Water must not follow the cable into a solar connector. A seal is needed between the jacket, the housing and the clamp ring that surrounds it. Positions are from x = 0, where the gland nut stops, with the cable leaving towards −x.

- Housing: seat 10.4 mm across, with its floor at x = −6.5.
- Clamp ring: its end face comes to x = −8.5. Its bore is 8.8 mm there, narrowing to 8.3 mm at x = −16.4. From x = −11 it is split into fingers, which close in when the nut is tightened, by 0.7 mm a side at x = −17.5. Claws start at x = −16.9.
- Jacket: 5.5 to 6.2 mm; the cable is threaded through by hand.
- IP67, −40 to +85 °C, for years under load.
- A million a year.

Silicone keeps its squeeze over this temperature range and for a long time, so I use it, compression moulded with the parting at an end face. No parting line then crosses the bore, where it would leak.

There are two ways in for water, and each gets its own squeeze. Between housing and clamp ring, a flange 10 mm across and 2.5 mm long is pressed into a 2 mm gap, a fifth of its length.

Along the jacket, a sleeve 8.4 mm across reaches back under the fingers to x = −16.3, short of the claws. Its bore is tightest, at 5.5 mm, from x = −11 to −14.8, where the fingers press on it. It just touches the thinnest jacket before they close. I estimate that they then squeeze it by about a sixth on 5.5 mm and a third on 6 mm.

The bore opens to 6.2 mm at the rear, so the cable starts easily, and to 6 mm at the flange.

The model, in FreeCAD:

```python
"""Cable seal. Drawn free: its bore and both faces of its flange are squeezed."""

import FreeCAD as App
import Part
from FreeCAD import Vector

CABLE_D = 6
SEAT_D = 10.4
SEAT_X = -6.5
SEAL_D, SEAL_END, FLANGE_L, SQUEEZE = 8.4, -16.3, 2, 0.25
RING_END = -17.5
FINGER_L = 6.5

X = Vector(1, 0, 0)


def seal_bore():
    """Tight on the jacket under the fingers, with a lead-in for the cable."""
    tight, root = CABLE_D - 2 * SQUEEZE, RING_END + FINGER_L
    lead_end = SEAL_END + 1.5
    mouth = Part.makeCone(tight / 2, CABLE_D / 2, SEAT_X + SQUEEZE - root, Vector(root, 0, 0), X)
    grip = Part.makeCylinder(tight / 2, root - lead_end, Vector(lead_end, 0, 0), X)
    lead_in = Part.makeCone((CABLE_D + 0.2) / 2, tight / 2, lead_end - SEAL_END, Vector(SEAL_END, 0, 0), X)
    return mouth.multiFuse([grip, lead_in])


front, back = SEAT_X + SQUEEZE, SEAT_X - FLANGE_L - SQUEEZE
flange = Part.makeCylinder((SEAT_D - 0.4) / 2, front - back, Vector(back, 0, 0), X)
sleeve = Part.makeCylinder(SEAL_D / 2, back - SEAL_END, Vector(SEAL_END, 0, 0), X)
seal = flange.fuse(sleeve).cut(seal_bore()).removeSplitter()

result = seal
Part.show(result)
```
